A camera that reads labels on the ceiling sits at the very top of a serving robot, on a crosspiece that also holds down the top cover. With heights from the floor, the camera's seat must be at 1,181.6 mm and a lining passes below at 1,170 mm; the crosspiece spans two steel plates 110 mm apart, which have M4 × 12 screws at 1,177.6 mm, 16 mm either side of the middle, through 3 mm of steel. The camera's foot is 54 × 46 mm with two M3 screws 44 mm apart, the cover has two round bosses 40 mm either side of the middle for M4 screws, both sets driven from below, and a hand on the cover presses with 100 N; 400 are needed a year.

Height is scarce: 11.6 mm lie between the lining and the camera's seat, and the M4 heads below need 2.2 mm of it. A beam 8 mm thick leaves 1.4 mm under those heads.

The end screws then sit at half thickness, with 2 mm of metal above and below an M4 thread. That is thin, and a reason to use 6061-T6 and an 11 mm deep thread, of which the screw fills 9 mm.

Flat bar 50 mm wide carries the camera's 46 mm foot fully. It also leaves room for two screws per end, 32 mm apart, which keep the beam from rolling and the camera from tilting.

The hand load comes down through the bosses, 15 mm from the ends: 50 N × 15 mm = 0.75 N m, under 2 MPa. The bar is sawn to 110 mm, drilled and tapped in a jig, and anodised.

The model, in FreeCAD:

```python
"""Crown beam. The origin is the middle of the bar, 1,177.6 mm above the floor; Z points up, and X runs from plate to plate."""

import FreeCAD as App
import Part
from FreeCAD import Vector

CLEAR = {2: 2.4, 3: 3.4, 4: 4.5, 5: 5.5, 6: 6.6, 10: 11}  # clearance holes, ISO 273 medium
PITCH = {2: 0.4, 3: 0.5, 4: 0.7, 5: 0.8, 6: 1, 8: 1.25, 10: 1.5, 16: 1, 19: 1}
BAR = 20
UPRIGHT_X = 45
FRAME_X = UPRIGHT_X + BAR / 2
CROWN_BEAM = (2 * FRAME_X, 50, 8)
CROWN_SCREW_Y = 16
BOSS_X = 40
SKY_PITCH = 44


def holes(points, direction, diameter, depth):
    """Cylinders to subtract: they start at the points and run along the direction."""
    return [Part.makeCylinder(diameter / 2, depth, p, direction) for p in points]


def tapped(points, direction, size, depth):
    """Blind tapped holes to subtract: the thread, and the core hole that runs on."""
    ends = [p + direction * depth for p in points]
    return holes(points, direction, size, depth) + holes(ends, direction, round(size - PITCH[size], 1), 3 * PITCH[size])


top = CROWN_BEAM[2] / 2
down = Vector(0, 0, -1)
beam = Part.makeBox(*CROWN_BEAM, Vector(-CROWN_BEAM[0] / 2, -CROWN_BEAM[1] / 2, -CROWN_BEAM[2] / 2))
cuts = holes([Vector(-BOSS_X, 0, top), Vector(BOSS_X, 0, top)], down, CLEAR[4], CROWN_BEAM[2])
cuts += holes([Vector(s * SKY_PITCH / 2, 0, top) for s in (-1, 1)], down, CLEAR[3], CROWN_BEAM[2])
for s in (1, -1):
    end = [Vector(s * FRAME_X, y, 0) for y in (-CROWN_SCREW_Y, CROWN_SCREW_Y)]
    cuts += tapped(end, Vector(-s, 0, 0), 4, 11)

result = beam.cut(cuts)
Part.show(result)
```
